Two of these per robot, 200,000 a year, carry a wheel's motor and reduction gears. One piece must serve left and right, where it is turned over about x.

Datum: wheel axis at the motor's mounting face; x toward the motor, z toward the wheel.
- Motor at x = 48: boss 6 across and 1.2 high, M2 threads at y = ±8.5, screw heads 4 across.
- Gears 18.8 across at x = 36, 24 and 12, starting at z = 3.6, 7.2 and 10.8, on loose 2 x 12 pins that start 2.5 lower.
- Output gear on the wheel axis, up to z = 19.4. Inner bush 8 x 4, from z = 1.6 to 5.6.
- A cover closes it at z = 19.6, with screws 2.2 at x = -10.5 and 58.5, y = ±10.5.
- Chassis posts at x = -17.5 and 65.5, z = 14, end 1.5 below the axis. A chassis rib supports the underside at z = 2, 12.55 below the axis.

Load: 30 N upward on the wheel at z = 34; torque 0.1 N m. Silicone grease inside.

All the gear axes lie in one plane, so the case is a long tub, symmetrical about that plane. That lets one mould serve both sides. ABS holds its size, takes tapping screws and bears silicone grease.

The motor's screw heads reach 10.5 from the centre line, which sets the tub's outer radius at 12.7 with a 1.5 wall. The floor is 1.6, with a 6.1 hole that centres the motor.

Pin posts rise to 0.2 below each gear. Their bores are 2.03, so pins slip in and do not strain the plastic. The bush seat is only 0.02 tight on 8, a strain of 0.25%, because greased ABS creeps and cracks under more.

Two ears, 3 thick, lie on the centre plane over the posts. With 30 N on the wheel the case tips about the rib: 30 × 32 / 12 = 960 / 12 = 80 N. The ear nearer the wheel axis may take 80 × 65.5 / 83 = 63 N of it. Webs 1.8 thick at the rim tie the ears to the cover's screw lugs. Side pins in the mould form the ear holes.

CAD program (CadQuery, mm):

```python
"""Wheel gear case."""

import math
import cadquery as cq

DRAFT = 0.6
THIN = 1.6  # floor
LEAD = 0.3  # lead-in of holes, seats and shaft ends
PILOT, CLEAR, BOSS_D = 1.75, 2.4, 4.8  # for tapping screws 2.2
PILOT_DEEP = 7
MODULE = 0.5
SMALL_TEETH = 12
BIG_TEETH = 36
STAGE = MODULE * (SMALL_TEETH + BIG_TEETH) / 2
CLUSTER_W = 7
STEP = 3.6
PIN_D = 2
PIN_L = 12
PIN_BOSS_D = 4.2
END_PLAY = 0.2
PIN_SLIP = 0.03
BUSH_PRESS = 0.02
BUSH_D = 8
BUSH_L = 4
OUTPUT_W = 5
CASE_R = 12.7
CASE_WALL = 1.5
LUG = 10.5  # screw lugs, on the diagonals
EAR_OUT, EAR_Z, EAR_T, EAR_W, EAR_WEB = 17.5, 14, 3, 8, 1.8
MOTOR_BOSS_D = 6
MOTOR_SCREW_X = 8.5
WHEEL_STAGES = 4


def tan(angle):
    return math.tan(math.radians(angle))


def depth(stages):
    """From the motor's face to the rim of a gear case."""
    return stages * STEP + OUTPUT_W + END_PLAY


def mirrored(half):
    return [*half, *[(-x, y) for x, y in half[::-1]]]


ORIGIN = [(0, 0)]
SIDES = (1, -1)
EARS = [-EAR_OUT, WHEEL_STAGES * STAGE + EAR_OUT]
WHEEL_LUGS = [(x, s * LUG) for x in (-LUG, WHEEL_STAGES * STAGE + LUG) for s in SIDES]


def turned(profile, spots):
    """A body of revolution through (radius, height) points."""
    body = cq.Workplane("XZ").polyline(profile).close().revolve(360, (0, 0, 0), (0, 1, 0)).val()
    return cq.Workplane("XY").pushPoints(spots).eachpoint(lambda loc: body.moved(loc))


def boss(spots, d, root, tip):
    """A round boss, d across at its tip."""
    r = d / 2 + abs(tip - root) * tan(DRAFT)
    return turned([(0, root), (r, root), (d / 2, tip), (0, tip)], spots)


def bore(spots, d, mouth, floor, draft=0):
    """A hole with a lead-in at its mouth."""
    end = d / 2 - abs(floor - mouth) * tan(draft)
    return turned([(0, mouth), (d / 2 + LEAD, mouth), (d / 2, mouth + math.copysign(LEAD, floor - mouth)), (end, floor), (0, floor)], spots)


def clusters(stages):
    """Where each cluster gear stands, from the motor on: x and z."""
    return [((stages - k) * STAGE, k * STEP) for k in range(1, stages)]


rim, motor = depth(WHEEL_STAGES), WHEEL_STAGES * STAGE
middle = motor / 2
tip, lug = middle + EAR_OUT + EAR_W / 2 - 0.7, LUG + 1.2

# webs from the ears to the lugs
case = (
    cq.Workplane("XY", origin=(middle, 0, rim))
    .polyline(mirrored([(middle + 5, -5), (middle + lug, -lug), (tip, -EAR_T / 2), (tip, EAR_T / 2), (middle + lug, lug), (middle + 5, 5)]))
    .close()
    .extrude(-EAR_WEB, taper=DRAFT)
)

# case with its lugs
case = case.union(
    cq.Workplane("XY", origin=(middle, 0, rim))
    .slot2D(motor + 2 * CASE_R, 2 * CASE_R)
    .extrude(-rim, taper=DRAFT)
)
for x, y in WHEEL_LUGS:
    case = case.union(
        cq.Workplane("XY", origin=(x - math.copysign(1, x), y - math.copysign(1, y), rim))
        .slot2D(2 * math.sqrt(2) + BOSS_D, BOSS_D, math.copysign(45, x * y))
        .extrude(-PILOT_DEEP, taper=DRAFT)
    )
case = case.cut(
    cq.Workplane("XY", origin=(middle, 0, rim))
    .slot2D(motor + 2 * (CASE_R - CASE_WALL), 2 * (CASE_R - CASE_WALL))
    .extrude(THIN - rim, taper=DRAFT)
    .faces("<Z")
    .edges()
    .fillet(CASE_WALL / 3)  # the motor screws' heads leave room for no more
)

# pin bosses, bush seat and motor holes
for x, z in clusters(WHEEL_STAGES):
    case = case.union(boss([(x, 0)], PIN_BOSS_D, THIN, z - END_PLAY))
    case = case.cut(bore([(x, 0)], PIN_D + PIN_SLIP, z - END_PLAY, z - (PIN_L - CLUSTER_W) / 2))
case = (
    case.union(boss(ORIGIN, BUSH_D + 2 * CASE_WALL, THIN, THIN + BUSH_L))
    .cut(bore(ORIGIN, BUSH_D - BUSH_PRESS, THIN + BUSH_L, THIN))
    .cut(bore([(motor, 0)], MOTOR_BOSS_D + 0.1, 0, THIN + 1))
    .cut(bore([(motor, s * MOTOR_SCREW_X) for s in SIDES], 2.2, 0, THIN + 1))
    .cut(bore(WHEEL_LUGS, PILOT + 0.05, rim, rim - PILOT_DEEP, draft=DRAFT))
)

# ears and their holes
case = case.union(
    cq.Workplane("XY", origin=(0, 0, rim))
    .pushPoints([(x + math.copysign(1, -x), 0) for x in EARS])
    .rect(EAR_W + 1, EAR_T + 0.1)
    .extrude(EAR_Z - EAR_W / 2 - rim, taper=DRAFT)
)
case = case.cut(
    cq.Workplane("XZ")
    .pushPoints([(x, EAR_Z) for x in EARS])
    .circle(CLEAR / 2)
    .extrude((EAR_T + 1) / 2, both=True)
)

result = case
```
